Where the arms of a scissor jack meet at the drive end, a cross-piece takes the pull of the lead screw and passes it to the arms. Datum: the point where the elbow axis crosses the screw axis.

- Four arm walls turn on it, in 25.2 mm holes. The outermost faces are 39.6 mm apart.
- The 14 mm screw passes through at right angles and turns freely.
- On the side away from the jack's middle, a washer 28 mm across with a 15 mm bore presses on it, square to the screw.
- Pull: 16 kN in use, 24 kN when someone overloads the crank. The arms push back from the jack's middle.
- The arms must stay on it for life and still turn.
- Damp, gritty surroundings; 200,000 a year.

The holes ask for a 25 mm round bar, and the washer for a flat face. The flat lies 9 mm from the axis on the outer side and is about 17 mm wide. The arms bear on the opposite, round side, so the flat takes nothing from their seat. A 14.3 mm cross hole clears the screw.

Shoulders 40.2 mm apart leave the arms 0.3 mm each side. Beyond them, 14.8 mm spigots take standard M14 washers, and the ends are rolled over to 19 mm to hold them. The spigots are hollow, 11.5 mm in bore, so rolling takes little force and does not squeeze the cross hole shut.

The material is 23MnB4, unhardened, because it cold-forms well and the ends must still roll. At 200,000 a year the body and its flat are made in a header, and only the hole is drilled. Paint protects it. Bending beside the cross hole at 24 kN is still to be tested.

CAD program (CadQuery, mm):

```python
"""Plain trunnion. Along y; the screw passes along z."""

import cadquery as cq

GAP = 0.3
LOWER_T = 3
UPPER_W = 33  # over the two inner arm walls; the washer on the flat lies between them
LOWER_W = UPPER_W + 2 * (GAP + LOWER_T)
WASHER, RIM = (15, 28, 2.5), (19, 1.6, 1.2)
TRUNNION_D, SPIGOT_D, TRUNNION_EDGE = 25, 14.8, 0.5
HOLLOW_D, HOLLOW_DEPTH = 11.5, 2  # of the spigots, under the washer's outer face
TRUNNION_L = LOWER_W + 2 * GAP
SCREW_HOLE, FLAT = 14.3, 9  # the flat takes the washer on the screw; the arms bear on the round side


def rolled_end(y):
    """End of a profile: a hollow spigot whose rim is rolled over from y on."""
    rim_d, height, _ = RIM
    return [(SPIGOT_D / 2, y), (rim_d / 2, y), (rim_d / 2, y + height), (HOLLOW_D / 2, y + height),
            (HOLLOW_D / 2, y - HOLLOW_DEPTH), (0, y - HOLLOW_DEPTH)]


def trunnion_profile():
    shoulder, r = TRUNNION_L / 2, TRUNNION_D / 2
    half = [(r, shoulder - TRUNNION_EDGE), (r - TRUNNION_EDGE / 2, shoulder), (SPIGOT_D / 2, shoulder),
            *rolled_end(shoulder + WASHER[2])]
    return [(r, -y) for r, y in half[::-1]] + half


tip = TRUNNION_L / 2 + WASHER[2] + RIM[1]

# the rims' outer edges, and the mouths and floors of the hollows
body = (
    cq.Workplane("XY")
    .polyline(trunnion_profile())
    .close()
    .revolve(360, (0, 0), (0, 1))
    .edges("%CIRCLE")
    .filter(lambda e: e.radius() < SPIGOT_D / 2 - 0.1 or abs(e.Center().y) > tip - 0.1)
    .fillet(RIM[2])
)

flat = (
    cq.Workplane("XY", origin=(0, 0, -FLAT - TRUNNION_D))
    .box(TRUNNION_D, TRUNNION_L + 1, TRUNNION_D, centered=(True, True, False))
)
screw_hole = cq.Workplane("XY").circle(SCREW_HOLE / 2).extrude(TRUNNION_D, both=True)

result = body.cut(flat).cut(screw_hole)
```
